- A robot's lift carriage needs an end stop at the bottom of its travel. This part holds the rubber bumper there.
- Datum: the deck's top face, at the axis of a 4.5 mm hole. An M4 screw comes up through the hole and stands 8 mm proud.
- Bumper: 16 mm diameter, 15 mm long, lying on its side with its axis level, 25 mm above the deck. Its end face is 4 mm left of the hole's axis. An M6 screw through it reaches 8 mm beyond that face.
- The carriage's ball block first touches the bumper 33 mm above the deck; nothing else may stand that high. Its flat underside reaches over the hole's axis too.
- Towards the deck's centre, a turning plate passes 11 mm from the hole's axis.
- Load: 250 N down on the bumper from a stalled lift. Allow four times that for a fast arrival.
- Yearly need: 200.

A short upright does the job: 12 mm wide, 31 mm high and 8 mm thick, so that both screws find 8 mm of thread. The flat outline is laser-cut from 8 mm aluminium plate, then drilled and tapped from below for M4 and from the side for M6.

The bumper's middle hangs 11.5 mm from the post's centre, so 250 N bends the post with 2.9 Nm. The weakest section is at the M6 hole, where 6 mm of width is left: 2,875/(6 × 8²/6) = 45 MPa. Four times that is 180 MPa, still below the alloy's yield of about 275 MPa.

The top ends 2 mm below the bumper's upper side. The rubber takes the first touch, and after 2 mm of squeeze the block rests on the post itself, which then carries the load straight down. The top corners are rounded to 5.5 mm. Towards the turning plate 5 mm stays free.

CAD program (build123d, mm):

```python
"""Stop post."""

from collections import namedtuple
from math import cos, degrees, radians, sin
from build123d import *

BASE_TURN = -40
SEAT_Z = 17.5
GEAR_Z = 20
MODULE, GEAR_TEETH, PINION_TEETH = 1.5, 168, 18
LASH = degrees(0.1 / (PINION_TEETH / 2))  # by which the pinion's halves stand apart
DECK_Z = 30.5
PLINTH = 44
NEST_FLOOR = 50
GROOVE_TURN = 124
SPINE_BACK = 150
SPINE_TOP = 772
SPINE_X = 40
BAY_BACK = 126
STRIP_X = 41.5
BAND_Z = 776
STRIP_L = BAND_Z - PLINTH - 0.5
STRIP_Z = PLINTH + STRIP_L / 2
LIGHT_Z = BAND_Z + 1
RAIL_Y = 101.5
RAIL_Z = 77
BLOCK_Y = 77.5
RAISED = 342.5
BLOCK_Z = RAIL_Z + RAISED
BELT_Y = 106
DRIVE_Z = 65
IDLER_Z = 752
CLAMP_Y = BLOCK_Y + 2
STOP_Y = 88
STOP_Z = RAIL_Z - 8
CHAIN_X = -24.5
CHAIN_R = 18
CHAIN_H = 10
CHAIN_PITCH = 16
CHAIN_Y, CHAIN_Z = BAY_BACK - 2 * CHAIN_R - CHAIN_H, BLOCK_Z - CHAIN_PITCH
LINK, ELBOW_TURN, WRIST_TURN, ARM_Z, FORE_Z = 217, 25, -46, 458, 400
ROOT = 286
ARM_H = 28
ARM_FLOOR = 5
ARM_LID = 2
FORE_H = 27
FORE_FLOOR = 3
LEDGE = 10
PILLAR = 15
ELBOW_CENTRES = 266.4
WRIST_CENTRES = 160.1
WRIST_MOTOR_Y = WRIST_CENTRES - LINK
FORK_HOLES = (34, 41)
GRIP_DROP, GRIP_SEAM, CHASSIS_Z, CHASSIS_TOP, PLATE_Z, PLATE_TOP = 61, 32, 16, 19, 44, 48
KNOBS = [(-31, -42), (31, -42)]
KNOB_H = 2.6
LOBE_TOP = 50
PIVOT_Y = 31
PIVOT_Z = PLATE_Z + 1.5
KNOB_RISE = (0.3, 0)
RACK_Y = -63
RACK_Z = 3
RACK_H = 5
RACK_END = 52.5
SLIDE_Y = 14.5
SLIDE_X = -4.5
FINGER_T = 5
SPRING_X = (-36.5, 23.5)
SPRING_Y = 29.5
POST_T = 6
ROD_L = 2 * (POST_T - SPRING_X[0])
UP, DOWN, AHEAD, BEHIND, LEFT, RIGHT = Rot(0, 0, 0), Rot(180, 0, 0), Rot(90, 0, 0), Rot(-90, 0, 0), Rot(0, -90, 0), Rot(0, 90, 0)
BASE, TOWER, LIFT = Rot(Z=BASE_TURN), Pos(0, 0, 0), Pos(0, 0, BLOCK_Z)
ARM, FORE = Pos(0, -LINK, ARM_Z), Pos(0, -LINK, FORE_Z) * Rot(Z=ELBOW_TURN)
NOSE = FORE * Pos(0, -LINK)
WRIST = NOSE * Rot(Z=WRIST_TURN)
GRIP = WRIST * Pos(Z=-GRIP_DROP)
JAWS = [GRIP * Pos(0, RACK_Y) * Rot(Z=turn) for turn in (0, 180)]
MESH = BASE_TURN + 73 * 360 / GEAR_TEETH
BASE_DRIVE = Rot(Z=MESH) * Pos(MODULE * (GEAR_TEETH + PINION_TEETH) / 2, 0, PLINTH) * Rot(Z=-MESH) * DOWN
BASE_ROTOR = BASE_DRIVE * Rot(Z=-MESH - 180 / PINION_TEETH - LASH / 2)
LIFT_DRIVE = Pos(SPINE_X, BELT_Y, DRIVE_Z) * LEFT
ELBOW_DRIVE = ARM * Pos(0, ELBOW_CENTRES)
GRIP_DRIVE = JAWS[0] * Pos(Z=CHASSIS_TOP) * DOWN
CONTROLLER = Plane((-SPINE_X - 6, 120, 320), x_dir=(0, -1, 0), z_dir=(-1, 0, 0)).location
CHAIN_FIXED = Pos(CHAIN_X, BAY_BACK, CHAIN_Z) * AHEAD


def polar(r, angle):
    return r * cos(radians(angle)), r * sin(radians(angle))


def grid(way, xs, ys, zs):
    return [Pos(x, y, z) * way for x in xs for y in ys for z in zs]


def circle(way, d, count, z, start=0, y=0):
    return [Pos(0, y) * Pos(*polar(d / 2, start + 360 * k / count), z) * way for k in range(count)]


CLIPS = [*grid(LEFT * Rot(Z=90), [-SPINE_X], [92], (90, 160)), Pos(-SPINE_X, 120, 180) * LEFT * Rot(Z=90), *grid(RIGHT * Rot(Z=90), [SPINE_X], [120], (270, 390))]
LIGHT_CLIPS = grid(LEFT * Rot(Z=90), [-SPINE_X], [95], (480, 600, 720))
SIDE_CLIP, LID_CLIPS = Pos(32, 247.5, 12) * RIGHT * Rot(Z=90), grid(UP, [0], (170, 76), [ARM_H + ARM_LID])
Screw = namedtuple("Screw", "kind d length frame places")
CAP, BUTTON, SUNK, GRUB = "ISO4762", "ISO7380", "ISO10642", "ISO4026"
PITCH = {2: 0.4, 2.5: 0.45, 3: 0.5, 4: 0.7, 5: 0.8, 6: 1}
FLANGE = grid(DOWN, (-16.5, 16.5), (-16.5, 16.5), [-5])
CONTROLLER_HOLES = grid(UP, (-22, 22), (-65, 65), [1.6])
SCREWS = {
    "Bearing screw": Screw(CAP, 5, 20, BASE, circle(UP, 105, 8, SEAT_Z + 9.6, 22.5)),
    "Gear screw": Screw(CAP, 4, 12, BASE, circle(UP, 231, 6, GEAR_Z + 3.6, 15)),
    "Post screw": Screw(CAP, 4, 12, BASE, [Pos(Z=5) * DOWN]),
    "Nest screw": Screw(SUNK, 4, 20, BASE, [Pos(Z=NEST_FLOOR)]),
    "Deck screw": Screw(CAP, 5, 20, TOWER, circle(UP, 65, 8, PLINTH - 5.5, GROOVE_TURN + 22.5)),
    "Spine screw": Screw(CAP, 5, 20, TOWER, grid(DOWN, (-34, 0, 34), [145], [DECK_Z + 5.5]) + [Pos(0, 107.5, DECK_Z + 5.5) * DOWN]),
    "Stop screw": Screw(CAP, 4, 16, TOWER, [Pos(3, STOP_Y, DECK_Z + 5.5) * DOWN]),
    "Bumper screw": Screw(CAP, 6, 16, TOWER, [Pos(-9, STOP_Y, STOP_Z) * LEFT]),
    "Rail screw": Screw(CAP, 3, 14, TOWER, grid(AHEAD, [0], [RAIL_Y - 8], range(RAIL_Z + 17, SPINE_TOP, 60))),
    "Base servo screw": Screw(CAP, 3, 12, TOWER, [BASE_DRIVE * p for p in FLANGE]),
    "Lift servo screw": Screw(CAP, 3, 10, TOWER, [LIFT_DRIVE * p for p in FLANGE]),
    "Idler screw": Screw(CAP, 5, 12, TOWER, [Pos(SPINE_X + 1, BELT_Y, IDLER_Z) * RIGHT]),
    "Controller screw": Screw(CAP, 3, 12, TOWER, [CONTROLLER * p for p in CONTROLLER_HOLES]),
    "Tower clip screw": Screw(BUTTON, 3, 6, TOWER, [p * Pos(Z=1.5) for p in CLIPS + LIGHT_CLIPS]),
    "Head screw": Screw(BUTTON, 4, 12, TOWER, grid(UP, (-34, 0, 34), [145], [BAND_Z]) + [Pos(0, 107.5, BAND_Z)]),
    "Strip screw": Screw(BUTTON, 2.5, 6, TOWER, [Pos(Z=STRIP_Z) * Rot(Y=a) * p for a in (0, 180) for p in grid(RIGHT, [STRIP_X], [82.7], range(-310, 300, 200))]),
    "Chain screw": Screw(SUNK, 3, 8, TOWER, [CHAIN_FIXED * p for p in grid(UP, [0], (9.5, 18.5), [2.5])]),
    "Light screw": Screw(CAP, 3, 6, TOWER, grid(UP, (-55, 28), [108], [LIGHT_Z + 1.6])),
    "Cover screw": Screw(BUTTON, 4, 12, TOWER, grid(BEHIND, (-14, 14), [SPINE_BACK + 3.8], range(95, SPINE_TOP, 210))),
    "Cap screw": Screw(CAP, 3, 10, TOWER, grid(DOWN, (-50, 45), [132], [SPINE_TOP])),
    "Block screw": Screw(CAP, 4, 8, LIFT, grid(AHEAD, (-13, 13), [BLOCK_Y - 3.5], (15.5, 41.5))),
    "Clamp screw": Screw(CAP, 3, 20, LIFT, grid(AHEAD, [30.5], [CLAMP_Y], (9.5, 18.5))),
    "Carriage chain screw": Screw(CAP, 3, 8, LIFT, grid(AHEAD, [CHAIN_X + 3.5], [CHAIN_Y - 8], (9.5, 18.5))),
    "Arm screw": Screw(CAP, 4, 12, ARM, grid(AHEAD, (-19, 19), [ROOT - 5], (9.5, 19))),
    "Elbow collar screw": Screw(BUTTON, 4, 12, ARM, circle(UP, 48, 4, ARM_FLOOR, 45)),
    "Elbow servo screw": Screw(CAP, 3, 10, ARM, circle(UP, 28, 4, ARM_FLOOR, 45, ELBOW_CENTRES)),
    "Elbow fork screw": Screw(BUTTON, 3, 6, ARM, grid(UP, [0], FORK_HOLES, [ARM_H + 1.5])),
    "Arm lid screw": Screw(BUTTON, 3, 8, ARM, grid(UP, (-29, 29), range(52, ROOT, 45), [ARM_H + ARM_LID]) + [p * Pos(Z=1.5) for p in LID_CLIPS]),
    "Arm clip screw": Screw(BUTTON, 3, 6, ARM, [SIDE_CLIP * Pos(Z=1.5)]),
    "Arm cover screw": Screw(CAP, 3, 14, ARM, grid(DOWN, (-20, 20), [225], [-3]) + [Pos(0, 100, -3) * DOWN]),
    "Elbow shaft screw": Screw(CAP, 4, 20, FORE, circle(DOWN, 38, 4, FORE_H - 15.5, 45)),
    "Wrist collar screw": Screw(SUNK, 3, 8, FORE, circle(UP, 33.5, 4, FORE_FLOOR, 45, -LINK)),
    "Wrist servo screw": Screw(CAP, 3, 8, FORE, grid(DOWN, (-19.5, 19.5), [WRIST_MOTOR_Y], [LEDGE - 4])),
    "Wrist fork screw": Screw(BUTTON, 3, 6, FORE, [Pos(0, FORK_HOLES[1] - LINK, PILLAR + 1.5)]),
    "Forearm lid screw": Screw(SUNK, 3, 16, FORE, [Pos(0, FORK_HOLES[0] - LINK, PILLAR + 10.5)]),
    "Forearm board screw": Screw(BUTTON, 3, 6, FORE, grid(UP, [0], (-88, -160), [PILLAR + 1.6])),
    "Forearm cover screw": Screw(CAP, 3, 20, FORE, grid(DOWN, (-20, 20), [-110], [LEDGE - 5])),
    "Wrist plate screw": Screw(SUNK, 3, 8, GRIP, circle(UP, 28, 4, PLATE_TOP, 45)),
    "Pivot screw": Screw(BUTTON, 4, 12, GRIP, [Pos(0, PIVOT_Y, PIVOT_Z + 2.5)]),
    "Pivot post screw": Screw(BUTTON, 4, 8, GRIP, [Pos(0, PIVOT_Y, CHASSIS_Z) * DOWN]),
    "Knob screw": Screw(SUNK, 2.5, 8, GRIP, [Pos(*p, LOBE_TOP + KNOB_H + rise) for p, rise in zip(KNOBS, KNOB_RISE)]),
    "Actuator screw": Screw(CAP, 2, 5, GRIP, [Pos(x, y + dy, CHASSIS_TOP + 2.5) for x, y in KNOBS for dy in (-10.5, 10.5)]),
    "Grip motor screw": Screw(CAP, 2, 5, GRIP, grid(UP, [0], (RACK_Y - 9, RACK_Y + 9), [CHASSIS_TOP + 2])),
    "Camera screw": Screw(CAP, 2, 5, GRIP, grid(UP, (-16, 16), [-83], [CHASSIS_TOP + 2])),
    "Gripper board screw": Screw(CAP, 3, 8, GRIP, [Pos(0, 19, CHASSIS_TOP + 4.6)]),
    "Gripper lid screw": Screw(CAP, 2.5, 16, GRIP, grid(UP, (-17, 17), [-43], [GRIP_SEAM])),
    "Rod post screw": Screw(CAP, 2.5, 10, GRIP, grid(DOWN, ((POST_T - ROD_L) / 2, (ROD_L - POST_T) / 2), [RACK_Y + SPRING_Y - 8], [CHASSIS_Z - 7.5])),
    "Slide screw": Screw(CAP, 2, 5, GRIP, grid(DOWN, range(-30, 31, 15), (RACK_Y - SLIDE_Y, RACK_Y + SLIDE_Y), [CHASSIS_Z - 2.3])),
    "Rack screw": Screw(CAP, 2, 5, JAWS[0], [Rot(Z=a) * p for a in (0, 180) for p in grid(DOWN, (SLIDE_X - 6.5, SLIDE_X + 6.5), (-SLIDE_Y - 6, -SLIDE_Y + 6), [RACK_Z + 2.2])]),
    "Finger screw": Screw(CAP, 2.5, 10, JAWS[0], [Rot(Z=a) * p for a in (0, 180) for p in grid(RIGHT, [RACK_END + FINGER_T], (-7, 7), [RACK_Z + RACK_H / 2])]),
    "Shell screw": Screw(CAP, 3, 10, GRIP, grid(DOWN, (-31, 31), [-19], [CHASSIS_Z - 2.5]) + [Pos(10, 28, CHASSIS_Z - 2.5) * DOWN]),
    "Base pinion screw": Screw(GRUB, 4, 5, BASE_ROTOR, [Pos(8.5, 0, 9.5) * RIGHT]),
    "Lift pulley screw": Screw(GRUB, 4, 5, LIFT_DRIVE, [Pos(8.5, 0, 9) * RIGHT]),
    "Elbow pinion screw": Screw(GRUB, 3, 4, ELBOW_DRIVE, [Pos(6, 0, 6.4) * RIGHT]),
    "Grip pinion screw": Screw(GRUB, 2, 3, GRIP_DRIVE, [Pos(4, 0, 8) * RIGHT]),
}
CUT = Mode.SUBTRACT
ON = (Align.CENTER, Align.CENTER, Align.MIN)


def prism(points, z0, z1, mode=Mode.ADD, plane=Plane.XY):
    """An extruded polygon; a third number rounds that corner."""
    with BuildSketch(plane.offset(z0), mode=Mode.PRIVATE) as section:
        outline(points)
    extrude(section.sketch, z1 - z0, dir=plane.z_dir, mode=mode)


def outline(points):
    shape = Polygon(*[p[:2] for p in points], align=None)
    for x, y, r in (p for p in points if len(p) > 2 and p[2]):
        shape = fillet(shape.vertices().sort_by_distance((x, y))[0], r)


def disc(d, z0, z1, mode=Mode.ADD, at=((0, 0),)):
    with Locations(*at), Locations((0, 0, z0)):
        Cylinder(d / 2, z1 - z0, align=ON, mode=mode)


def seats(name, frame=None):
    """Where these screws stand, seen from another frame than their own if one is given."""
    screw = SCREWS[name]
    return [frame.inverse() * screw.frame * p for p in screw.places] if frame else screw.places


def blind(d, depth, core, more, places):
    """A tapped or reamed hole over its deeper drilled core."""
    disc(d, -depth, 0, CUT, places)
    disc(core, -depth - more, 0, CUT, places)
    with Locations(*places), Locations(Pos(Z=-depth - more) * DOWN):
        Cone(core / 2, 0, 0.3 * core, align=ON, mode=CUT)


def tap(*names, frame=None, more=0):
    """Threads that go two pitches past the screw's tip, drilled two more."""
    for name in names:
        _, d, length, *_ = SCREWS[name]
        blind(d, length + more + 2 * PITCH[d], d - PITCH[d], 2 * PITCH[d], seats(name, frame))


with BuildPart() as post:
    prism([(-6, 0), (6, 0), (6, STOP_Z - PLINTH + 6, 5.5), (-6, STOP_Z - PLINTH + 6, 5.5)], -4, 4, plane=Plane.YZ)
    tap("Stop screw", "Bumper screw", frame=Pos(3, STOP_Y, PLINTH))

result = post.part
```
